A sliding cabinet door hangs from two rollers, and this piece links one roller to the door. Take the roller's axis as zero height. The door's top edge is 29.5 mm below it, and its front carries 40 mm wide trim, drilled for 3.5 mm screws at 48 and 86 mm below, in line under the axle. The axle has a 4 mm tail to be fixed in this piece, and the rail's middle plane is 8 mm behind the trim's front face. A panel is 39.5 mm above the axle. If someone hangs on the handle, one roller carries 160 N. Hands brush past the front. 40,000 a year.

The load sits 8 mm behind the strap, so bending sizes it. A strap 30 mm wide and 2.5 mm thick sees 160 x 9.25/25 = 59 MPa beside the axle's hole, which is little for S355. The width also leaves 5 mm of trim showing on each side.

It is stamped 109 mm long, from 14 mm above the axle to 95 mm below, with an arched top and rounded lower corners so that nothing catches a hand. The axle's hole is 4.3 mm, with room for the powder coat, and the tail is riveted to fill it. The 4 mm screw holes are countersunk to 7 mm. That takes 1.5 mm of the thickness and sinks the heads flush.

CAD program (FreeCAD, mm):

```python
"""Hanger. About its axle."""

import math

import FreeCAD as App
import Part
from FreeCAD import Vector

HANGER_W, HANGER_T, HANGER_L, HANGER_TIP, HANGER_ARCH = 30, 2.5, 109, 14, 19
HANGER_SCREWS = (-48, -86)  # from the axle
HANGER_HOLE, HANGER_SINK = 4, 7  # for 3.5 mm screws
AXLE_TAIL = 4
AXLE_HOLE = AXLE_TAIL + 0.3  # with room for the coat; the tail swells to fill it

x, low, shoulder = HANGER_W / 2, HANGER_TIP - HANGER_L, HANGER_TIP - HANGER_ARCH

# each side of the pointed arch leaves its shoulder upright
arch_r = (x**2 + HANGER_ARCH**2) / (2 * x)
half = math.asin(HANGER_ARCH / arch_r) / 2
mid_x = x - arch_r + arch_r * math.cos(half)
mid_y = shoulder + arch_r * math.sin(half)

low_left, low_right = Vector(-x, low, 0), Vector(x, low, 0)
left, right = Vector(-x, shoulder, 0), Vector(x, shoulder, 0)
tip = Vector(0, HANGER_TIP, 0)
outline = Part.Wire([
    Part.LineSegment(low_left, low_right).toShape(),
    Part.LineSegment(low_right, right).toShape(),
    Part.Arc(right, Vector(mid_x, mid_y, 0), tip).toShape(),
    Part.Arc(tip, Vector(-mid_x, mid_y, 0), left).toShape(),
    Part.LineSegment(left, low_left).toShape(),
])
hanger = Part.Face(outline).extrude(Vector(0, 0, HANGER_T))

# the upright edges at the tip and the low corners
corners = [
    e for e in hanger.Edges
    if abs(e.Vertexes[0].Z - e.Vertexes[-1].Z) > HANGER_T / 2
    and abs(e.Vertexes[0].Y - shoulder) > 1
]
hanger = hanger.makeFillet(HANGER_T / 2, corners)

hanger = hanger.cut(Part.makeCylinder(AXLE_HOLE / 2, HANGER_T))
sink_depth = (HANGER_SINK - HANGER_HOLE) / 2  # 90 degree countersink
for y in HANGER_SCREWS:
    hanger = hanger.cut(Part.makeCylinder(HANGER_HOLE / 2, HANGER_T, Vector(0, y, 0)))
    hanger = hanger.cut(
        Part.makeCone(
            HANGER_HOLE / 2, HANGER_SINK / 2, sink_depth, Vector(0, y, HANGER_T - sink_depth)
        )
    )

result = hanger
Part.show(result)
```
